Behind the rubber wiper at each end of a small linear block sits a stiff backing, bonded to the rubber and lying flat on a plastic cap. Positions are from the rail's middle and foot.

Two M1.6 pan-head screws, at 7 out and 10.3 up, clamp it with about 160 N each; their heads are 3.2 across. Grease enters through a 2 mm hole in the cap, on the middle line, 10.5 up. The rail, 12 wide and 8 high, slides through without touching. The rubber's outline is 26.6 wide, from 3.1 to 12.6 up, with 1.2 mm corner chamfers, and must cover the backing's rim. The backing also shuts in two spring-wire legs that lie in the cap 5.7 up, from 7 to 12 out on each side. The shop will make 200,000 a year.

Rubber under a screw head would creep and the clamp would slacken, so the heads must bear on metal. A flat blank of DC01 strip, 0.3 mm thick, is enough, and a progressive die suits 200,000 a year. It is phosphated for the rubber's bond.

The outline stays 0.5 inside the rubber's, which leaves a covered rim. The opening clears the rail by 0.6 at the sides and top. On each side the plate reaches from 6.6 to 12.8 out, so it covers the wire legs completely.

Screw holes are 1.8 and the grease hole is 2. The narrowest web, above the grease hole, is 0.6 mm, twice the thickness, so it can be pierced cleanly. Outline corners are rounded 0.3 to spare the die.

The model, in CadQuery:

```python
"""Seal plate. The steel backing of the end seal."""

import cadquery as cq

RAIL_W = 12
RAIL_H = 8
SCREW_Y, SCREW_Z = 7, 10.3
SCREW_CLEAR_D = 1.8
CAP_W = 26.6
CAP_TOP, CAP_FOOT = 12.6, 3.1
CAP_CHAMFER = 1.2
OIL_D, OIL_Z = 2, 10.5
PLATE_T, PLATE_INSET, PLATE_GAP, PLATE_R = 0.3, 0.5, 0.6, 0.3
SIDES = (1, -1)


def pair(y, z):
    """Two places in an end view, left and right of the rail."""
    return [(side * y, z) for side in SIDES]


def end_outline():
    """The outside of cap and seal, seen along the rail."""
    y, c = CAP_W / 2, CAP_CHAMFER
    return (
        cq.Workplane("YZ")
        .polyline([
            (-y + c, CAP_FOOT),
            (y - c, CAP_FOOT),
            (y, CAP_FOOT + c),
            (y, CAP_TOP - c),
            (y - c, CAP_TOP),
            (-y + c, CAP_TOP),
            (-y, CAP_TOP - c),
            (-y, CAP_FOOT + c),
        ])
        .close()
    )


def plate_blank():
    """The seal plate before its corners are rounded; the rubber covers its rim."""
    rail_gap = (
        cq.Workplane("YZ")
        .rect(RAIL_W + 2 * PLATE_GAP, 2 * (RAIL_H + PLATE_GAP))
        .extrude(PLATE_T)
    )
    return end_outline().offset2D(-PLATE_INSET).extrude(PLATE_T).cut(rail_gap)


screw_holes = (
    cq.Workplane("YZ")
    .pushPoints(pair(SCREW_Y, SCREW_Z))
    .circle(SCREW_CLEAR_D / 2)
    .extrude(PLATE_T)
)
oil_hole = cq.Workplane("YZ").center(0, OIL_Z).circle(OIL_D / 2).extrude(PLATE_T)

plate = plate_blank().edges("|X").fillet(PLATE_R).cut(screw_holes).cut(oil_hole)

result = plate
```
